This is the watertight lower half of a robotic mower's chassis, 20,000 a year. Positions are from the rear axle's middle, heights from the ground. Two 42 mm gearmotors lie on the axle, 110 up. Their flanges seal on faces 122 to each side, with screws at ±29 × ±19. A 60 mm cutter cup slides upright 152 ahead, through 40 mm, with a 4 mm finger toward the nose. Rubber bellows, clamped on a 76 mm spigot under the floor, seal it. A height drum with a 15.2 mm bore turns 208 ahead. A caster sleeve, 22 mm wide at its foot and 21.1 at its top at 142, stands 372 ahead; its stem needs room up to 163. A 70 × 104 mm battery enters from below, 86 behind, and a lid with a gasket shuts its opening. A lid with a flat rim closes the tub at 146 on a 5 mm cord, and the mower's body is screwed on around it. The main board, 130 × 180, lies at 136. Two small boards lie at 113, 335 and 403 ahead, and a Hall board at 166.5 over the caster. The bumper, its top at 108, slides on four posts under the rim, 300 and 434 ahead, and two guard arms behind the wheels are screwed on at 123. Each wheel brings 47 N and 7 N m, the caster 33 N. Hoses spray it from all sides.

So many seats in one sealed piece call for a moulding. I choose glass-filled polypropylene with 3 mm walls, which shrugs off water and stays stiff under the motors. The floor steps from 83 mm up to 99 under the nose, for the caster, and to 102 around the battery.

The rim carries a flange 16.5 mm wide with a groove 3.5 mm deep, which squeezes the cord by 30%. All body screws pass outside the groove, and the other screw holes are blind, so no screw opens a leak. The caster's tower is shut at the top for the same reason.

The cup runs on six straight ribs in a drafted bore, from 108 to 166 mm up, and a slot keeps its finger from turning. The motor ports are 46 mm wide and face sideways, so each needs a slide in the mould. Ribs stiffen the floor, with 0.8 mm radii at their roots.

CAD program (build123d, mm):

```python
"""Chassis tub."""

import functools
import math
from build123d import *

SHELL = 2.8  # wall of the bumper
WALL = 3  # wall of the chassis
BOSS, PILOT, CLEAR = 8, 3.2, 4.5  # boss, its hole and the clearance hole of the 3.9 screws
SMALL_BOSS = 6
SMALL_PILOT = 2.35
TOWER = 15  # width of a hollow post at its top, unless another is given
ROOT = 0.8  # radius at the root of ribs and bosses; walls meet with a radius of half their thickness
DIAL_X = -208
GUARD_TOP, GUARD_SCREWS = 123, [(112, 112), (127, 100)]
BUMPER_TOP = 108
BUMPER_POSTS = [(-300, 122.5), (-434, 50)]
AXLE_Z = 110
TUB = [(130, 85, 16), (95, 112, 20), (-345, 112, 40), (-420, 55, 30)]
TUB_FLOOR = 83
NOSE_FLOOR = 99
BAY_FLOOR = 102
RIM_Z = 146
FLANGE = 16.5
NOSE_STEP, BAY_STEP = -292, 39
LID_SCREWS = [(140.5, 62), (50, 122.5), (-50, 122.5), (-122, 122.5), (-215, 122.5), (-330, 122.5), (-430.5, 18)]
SHELL_SCREWS = [(-165, 122.5), (-260, 122.5), (-365, 110)]
TAIL_SCREWS = [(140.5, 28), (78, 122.5), (-92, 122.5)]
CORD_GROOVE = 3.5
CORD_OUT = 1.8
BATTERY_SCREWS = [(59, 69), (113, 69)]
PACK, PACK_X, STRAP_Y = (70, 104, 42), 86, 60
MAIN_Z = 136
MAIN_SCREWS = [(-63, 83), (-63, 29), (29, 83)]
NOSE_X = -403
NOSE_Z = 113
NOSE_SCREW = 29
STRIP_X = -335
STRIP_SCREW = 62
HALL_SCREW = 23
LIFT_Z = 166.5
MOTOR_D = 42
PAD_Y = 122
FLANGE_SCREWS = [(29, 19), (-29, 19), (-29, -19), (29, -19)]
DISC_X = -152
CUP_R = 30
FOLLOWER = (4, 121)
WELL, WELL_Z, GUIDE_Z = [(-100, 52, 50), (-240, 52, 40)], 108, 166
GUIDE_R = 33.6
DRUM_Z = WELL_Z + WALL + 0.7
DETENT_R = 14
CASTER_X = -372
SLEEVE_D = 22
SLEEVE_SCREW = 16
CASTER_ROOF = 164
DETENT_SPRING = (0.9, 5.6, 9, 20, 16.5)
BALL, DIMPLE = 6, 2.8


def mirrored(points):
    """Each point of the right side, and its twin on the left."""
    return [(p[0], side * p[1], *p[2:]) for p in points for side in (1, -1)]


def whole(half):
    """A right half and its mirror image as one outline, anticlockwise."""
    return [*half, *((x, -y, *more) for x, y, *more in half[::-1] if y)]


def inset(points, by):
    """An anticlockwise outline moved inward, with its corner radii."""
    moved = []
    for a, p, b in zip([points[-1], *points], points, [*points[1:], points[0]]):
        u, v = Vector(p[0] - a[0], p[1] - a[1]).normalized(), Vector(b[0] - p[0], b[1] - p[1]).normalized()
        way = Vector(-u.Y - v.Y, u.X + v.X) / (1 + u.dot(v))
        radius = max(p[2] - math.copysign(1, u.cross(v).Z) * by, 0.3) if len(p) > 2 and p[2] else 0
        moved.append((p[0] + way.X * by, p[1] + way.Y * by, radius))
    return moved


def outline(points, z=0, by=0):
    """Lines and corner arcs round the points, at a height."""
    points, corners, edges = inset(points, by), [], []
    for a, p, b in zip([points[-1], *points], points, [*points[1:], points[0]]):
        at = Vector(p[0], p[1], z)
        u, v = (Vector(a[0], a[1], z) - at).normalized(), (Vector(b[0], b[1], z) - at).normalized()
        half = math.radians(u.get_angle(v)) / 2
        reach = p[2] / math.tan(half)
        corners.append((at + u * reach, p[2] and at + (u + v).normalized() * (p[2] / math.sin(half) - p[2]), at + v * reach))
    for (start, middle, end), following in zip(corners, [*corners[1:], corners[0]]):
        if isinstance(middle, Vector):
            edges.append(Edge.make_three_point_arc(start, middle, end))
        edges.append(Edge.make_line(end, following[0]))
    return Wire(edges)


def stack(points, *levels, on=Plane.XY):
    """A ruled body through one outline at several (height, inset)."""
    return Solid.make_loft([on * outline(points, z, by) for z, by in levels], ruled=True)


def lean(length, draft):
    return abs(length) * math.tan(math.radians(draft))


def drafted(points, z0, z1, by=0, draft=1, on=Plane.XY):
    """A prism that has the outline at z0, and narrows toward z1."""
    return stack(points, (z0, by), (z1, by + lean(z1 - z0, draft)), on=on)


def oblong(x0, x1, y0, y1, radius=0):
    return [(x1, y0, radius), (x1, y1, radius), (x0, y1, radius), (x0, y0, radius)]


def blended(points):
    """An outline whose corners are smooth blends of about their radii."""
    return Wire([Edge.make_spline([e @ 0, e @ 0.5, e @ 1], [e % 0, e % 1]) if e.geom_type == GeomType.CIRCLE else e for e in outline(points).edges()])


def turned(profile, x=0, y=0, on=Plane.XY):
    """A profile of (radius, height), or (radius, height, corner radius), revolved about an upright axis."""
    rim = Plane.XZ * blended(profile) if any(p[2:] for p in profile) else Wire.make_polygon([(r, 0, z) for r, z in profile])
    return on * (Pos(x, y) * Solid.revolve(Face(rim), 360, Axis.Z))


def pin(x, y, d, z0, z1, draft=0.6, on=Plane.XY):
    """A round pin or hole of diameter d at z0 that narrows toward z1; a negative draft widens it."""
    return turned([(0, z0), (d / 2, z0), (d / 2 - lean(z1 - z0, draft), z1), (0, z1)], x, y, on)


def rod(x, y, d, z0, z1, on=Plane.XY):
    return pin(x, y, d, z0, z1, 0, on)


def tower(x, y, top, foot, depth, d=TOWER):
    """A hollow post, at a depth under its skin. The height drum turns on it."""
    return pin(x, y, d - 2 * depth, top - depth, foot, -1.5)


def across(profile, y0=-260, y1=260):
    """A side view of (x, z) drawn across the mower."""
    return Solid.extrude(Face(Wire.make_polygon([(x, y0, z) for x, z in profile])), (0, y1 - y0, 0))


def creases(body, above=0, below=300, inside=False):
    """A body's sharp edges between two heights, or its sharp inside corners."""
    sides, found = {}, []
    for face in body.faces():
        for edge in face.edges():
            sides.setdefault(edge, []).append((face, edge))
    for (first, edge), (second, _) in (pair for pair in sides.values() if len(pair) == 2):
        if above < (edge @ 0.5).Z < below:
            a, b = first.normal_at(edge @ 0.5), second.normal_at(edge @ 0.5)
            if a.get_angle(b) > 30 and (a.cross(b).dot(edge % 0.5) < 0) == inside:
                found.append(edge)
    return found


def rounded(body, radius, above=0, below=300):
    """The body with a radius on its edges. Those of a room are the inside corners of its moulding."""
    return body.fillet(radius, creases(body, above, below))


def roots(body, *heights):
    """The rings in which round posts meet the floors and ceilings at these heights."""
    return [edge for z in heights for edge in creases(body, z - 0.01, z + 0.01, inside=True) if edge.is_closed]


def sleeve_screws():
    return [(CASTER_X + side * SLEEVE_SCREW, 0) for side in (1, -1)]


SIDE = Plane.XZ  # for what is drawn across the mower: (x, z), with -y as its height


def posts():
    """Posts for the boards: x, y, floor, top."""
    return [*((x, y, TUB_FLOOR, MAIN_Z) for x, y in mirrored(MAIN_SCREWS)), *((CASTER_X, y, NOSE_FLOOR, LIFT_Z) for y in (HALL_SCREW, -HALL_SCREW)),
            *((x, y, NOSE_FLOOR, NOSE_Z) for x, y in mirrored([(NOSE_X, NOSE_SCREW), (STRIP_X, STRIP_SCREW)]))]


@functools.cache
def tub_form(depth):
    tub = stack(whole(TUB), (RIM_Z + depth, depth), (TUB_FLOOR + depth, depth + 1.1))
    nose = across([(-450, 70), (NOSE_STEP + 14 + 0.4 * depth, 70), (NOSE_STEP + 0.6 * depth, NOSE_FLOOR + depth), (-450, NOSE_FLOOR + depth)])
    bay = across([(150, 70), (BAY_STEP - 1 - depth, 70), (BAY_STEP - depth, BAY_FLOOR + depth), (150, BAY_FLOOR + depth)])
    return tub.cut(nose, bay, drafted(whole(WELL), WELL_Z + depth, 70, -depth, -2), tower(DIAL_X, 0, 121, 100, WALL - depth, 14.4))


def tub_holes_above():
    """Blind holes that open upward."""
    holes = [pin(x, y, PILOT + 0.15, RIM_Z + 1, RIM_Z - 12) for x, y in mirrored(LID_SCREWS)]
    holes += [pin(x, y, SMALL_PILOT + 0.1, top + 1, top - 9.5) for x, y, _, top in posts()]
    holes += [pin(x, y, 5.4, RIM_Z + 1, BUMPER_TOP + 12.5) for x, y in mirrored(BUMPER_POSTS)]
    holes.append(pin(DIAL_X - DETENT_R, 0, BALL + 0.4, WELL_Z + WALL + 1, detent_floor(), 0.3))
    return holes


def tub_holes_below():
    """Blind holes that open downward."""
    holes = [pin(x, y, 6.2 if top > RIM_Z else 4.4, floor - 1, top - 12) for x, y, floor, top in posts() if top - floor > 20]
    holes += [pin(x, y, PILOT + 0.15, BUMPER_TOP - 4, BUMPER_TOP + 10) for x, y in mirrored(BUMPER_POSTS)]
    holes += [pin(x, y, PILOT + 0.15, GUARD_TOP - 1, RIM_Z - WALL) for x, y in mirrored(GUARD_SCREWS)]
    holes += [pin(x, y, PILOT + 0.15, BAY_FLOOR - 1, BAY_FLOOR + 12) for x, y in mirrored(BATTERY_SCREWS)]
    holes += [pin(x, y, SMALL_PILOT + 0.1, NOSE_FLOOR - 1, NOSE_FLOOR + 8) for x, y in sleeve_screws()]
    return [*holes, pin(CASTER_X, 0, SLEEVE_D + 0.2, NOSE_FLOOR - 1, CASTER_ROOF, 0.55)]


def motor_port(side):
    r = MOTOR_D / 2 + 2
    return turned([(radius, -side * y) for radius, y in ((0, PAD_Y + 1), (r + 1.4, PAD_Y + 1), (r, PAD_Y - 0.4), (r - 0.2, 102), (0, 102))], 0, AXLE_Z, SIDE)


def ball_height():
    return DRUM_Z + DIMPLE - BALL / math.sqrt(2)


def ball_seat():
    """The ball sits in the spring's last coil."""
    wire, outer, *_ = DETENT_SPRING
    return ball_height() - math.sqrt((BALL / 2) ** 2 - (outer / 2 - wire) ** 2)


def detent_floor():
    return ball_seat() - DETENT_SPRING[4]


def battery_opening():
    x, y = PACK[0] / 2 + 3, PACK[1] / 2 + 3
    half = [(x, y, 3), (10, y, 2), (10, STRAP_Y + 8, 4), (-10, STRAP_Y + 8, 4), (-10, y, 2), (-x, y, 3)]
    return [(PACK_X + a, b, r) for a, b, r in whole(half)]


def guide_bore():
    """A drafted bore with six straight ribs that guide the cup, and a slot that keeps its finger from turning."""
    low, high, half = WELL_Z - 1, GUIDE_Z + 1, FOLLOWER[0] / 2 + 0.2
    ribs = [Pos(DISC_X, 0) * Rot(0, 0, a) * drafted(oblong(CUP_R - 2, CUP_R + 4, -2, 2), low - 1, high + 1, 0, 0.55) for a in range(30, 360, 60)]
    slot = drafted(oblong(DISC_X - CUP_R - 5, DISC_X - CUP_R + 2, -half, half), FOLLOWER[1] - 4, high, 0, -0.55)
    return [pin(DISC_X, 0, 2 * CUP_R + 1.8, low, high, -0.55).cut(*ribs).fuse(rod(DISC_X, 0, 2 * CUP_R + 0.6, low, high)), slot]


def webs(at, angle, start, end, foot):
    """A web under the flange that ties a post to the wall, and its twin on the left."""
    web = drafted(oblong(start, end, -1.3, 1.3), RIM_Z - 1, foot, 0, 0.55)
    return [Pos(at[0], side * at[1]) * Rot(0, 0, side * angle) * web for side in (1, -1)]


def cord_groove():
    groove = drafted(whole(TUB), RIM_Z + 1, RIM_Z - CORD_GROOVE, -CORD_OUT - 3.2).cut(drafted(whole(TUB), RIM_Z + 2, RIM_Z - 5, 3.2 - CORD_OUT, -1))
    return rounded(groove, ROOT, below=RIM_Z - CORD_GROOVE + 0.1)


@functools.cache
def make_chassis_tub():
    wall = TUB[1][1] - 2.2
    with BuildPart() as room:
        add(rounded(tub_form(WALL), WALL / 2, below=WELL_Z))
        ribs = [oblong(x - 0.8, x + 0.8, *span) for x in (-130, -175, -220) for span in ((44 + 4 * (x > -200), wall), (-wall, -44 - 4 * (x > -200)))]
        ribs += [oblong(CASTER_X + 12, NOSE_STEP + 50, -0.8, 0.8), oblong(-45.8, -44.2, -wall, wall)]
        add([drafted(rib, WELL_Z + (1 if rib[0][0] < -50 else -12), TUB_FLOOR + 1, 0, -0.6) for rib in ribs], mode=Mode.SUBTRACT)
        fillet(creases(room.part, below=WELL_Z + 2), ROOT)
        add([pin(x, y, SMALL_BOSS + 0.5, top, floor, -1) for x, y, floor, top in posts() if top <= RIM_Z], mode=Mode.SUBTRACT)
        add([pin(x, y, BOSS, BAY_FLOOR + 14.5, BAY_FLOOR, -0.6) for x, y in mirrored(BATTERY_SCREWS)], mode=Mode.SUBTRACT)
        add([*(pin(x, y, SMALL_BOSS, NOSE_FLOOR + 10.5, NOSE_FLOOR, -0.6) for x, y in sleeve_screws()), pin(DISC_X, 0, 2 * GUIDE_R, GUIDE_Z, WELL_Z, -0.6)], mode=Mode.SUBTRACT)
    with BuildPart() as tub:
        add(tub_form(0))
        add([drafted(whole(TUB), RIM_Z, RIM_Z - WALL, -FLANGE), drafted(whole(TUB), RIM_Z - 1, RIM_Z - 6.5, -7.3, 3)])
        fillet([e for e in creases(tub.part, inside=True) if not e.is_closed], WALL / 2)
        add([pin(x, y, BOSS, RIM_Z - 14.5, RIM_Z - 1, -0.6) for x, y in mirrored(LID_SCREWS)])
        add([pin(x, y, BOSS, GUARD_TOP, RIM_Z - 1, -0.6) for x, y in mirrored(GUARD_SCREWS)])
        add([turned([(0, BUMPER_TOP - SHELL - 0.05), (3.5, BUMPER_TOP - SHELL - 0.05), (3.5, BUMPER_TOP + 0.45), (5.2, BUMPER_TOP + 0.45), (5.6, RIM_Z), (0, RIM_Z)], x, y) for x, y in mirrored(BUMPER_POSTS)])
        add([*webs(BUMPER_POSTS[0], -90, 0, 13, BUMPER_TOP + 2), *webs(BUMPER_POSTS[1], 0, 0, 19, BUMPER_TOP + 2), *(web for at in GUARD_SCREWS for web in webs(at, -127.6, -5.5, 12, GUARD_TOP))])
        for side in (1, -1):  # seats of the motor flanges
            add(pin(0, AXLE_Z, MOTOR_D + 12.6, -side * PAD_Y, -side * wall, -0.6, SIDE))
            add([pin(x, AXLE_Z + z, BOSS, -side * PAD_Y, -side * wall, -0.6, SIDE) for x, z in FLANGE_SCREWS])
            tie = drafted(oblong(25, 32, -1, 1), -side * (PAD_Y - 1), -side * wall, 0, -0.6)
            add([SIDE * (Pos(0, AXLE_Z) * Rot(0, 0, math.degrees(math.atan2(z, x))) * tie) for x, z in FLANGE_SCREWS])
        add(turned([(CUP_R + 5.2, WELL_Z - 9), (CUP_R + 7.9, WELL_Z - 9), (CUP_R + 8, WELL_Z + 1), (CUP_R + 5.1, WELL_Z + 1)], DISC_X))  # spigot of the bellows
        fillet(roots(tub.part, WELL_Z), 0.5)  # the bellows' cuff ends so far under the roof
        add(pin(DIAL_X - DETENT_R, 0, BALL + 4.5, detent_floor() - 2.5, WELL_Z + 1, -0.6))
        add(room.part, mode=Mode.SUBTRACT)
        add([pin(x, y, SMALL_BOSS + 1.5, top, floor + 1, -1) for x, y, floor, top in posts() if top > RIM_Z])
        add(pin(CASTER_X, 0, SLEEVE_D + 4.5, CASTER_ROOF + 2, NOSE_FLOOR + 1, -0.55))  # the caster's tower is shut at the top, and needs no seal
        add(turned([(CUP_R, RIM_Z), (GUIDE_R + lean(GUIDE_Z - RIM_Z, 0.6), RIM_Z), (GUIDE_R, GUIDE_Z), (CUP_R, GUIDE_Z)], DISC_X))
        rings = roots(tub.part, *(floor + WALL for floor in (TUB_FLOOR, NOSE_FLOOR, BAY_FLOOR, WELL_Z)))
        fillet([e for e in rings if abs(e.arc_center.X - DIAL_X) > 1], ROOT)  # the drum runs on its post down to the floor
        add([*tub_holes_above(), *tub_holes_below(), cord_groove(), *guide_bore(), motor_port(1), motor_port(-1)], mode=Mode.SUBTRACT)
        add([pin(x, AXLE_Z + z, PILOT + 0.15, -side * (PAD_Y + 1), -side * (PAD_Y - 10.5), on=SIDE) for x, z in FLANGE_SCREWS for side in (1, -1)], mode=Mode.SUBTRACT)
        add([rod(x, y, CLEAR, RIM_Z - 8, RIM_Z + 1) for x, y in mirrored(SHELL_SCREWS + TAIL_SCREWS)], mode=Mode.SUBTRACT)
        add([rod(x, y, 8.4, RIM_Z - 8, RIM_Z - WALL) for x, y in mirrored(SHELL_SCREWS + TAIL_SCREWS)], mode=Mode.SUBTRACT)
        add(drafted(battery_opening(), BAY_FLOOR - 1, BAY_FLOOR + WALL + 1, 0, 0), mode=Mode.SUBTRACT)
    return tub.part


result = make_chassis_tub()
```
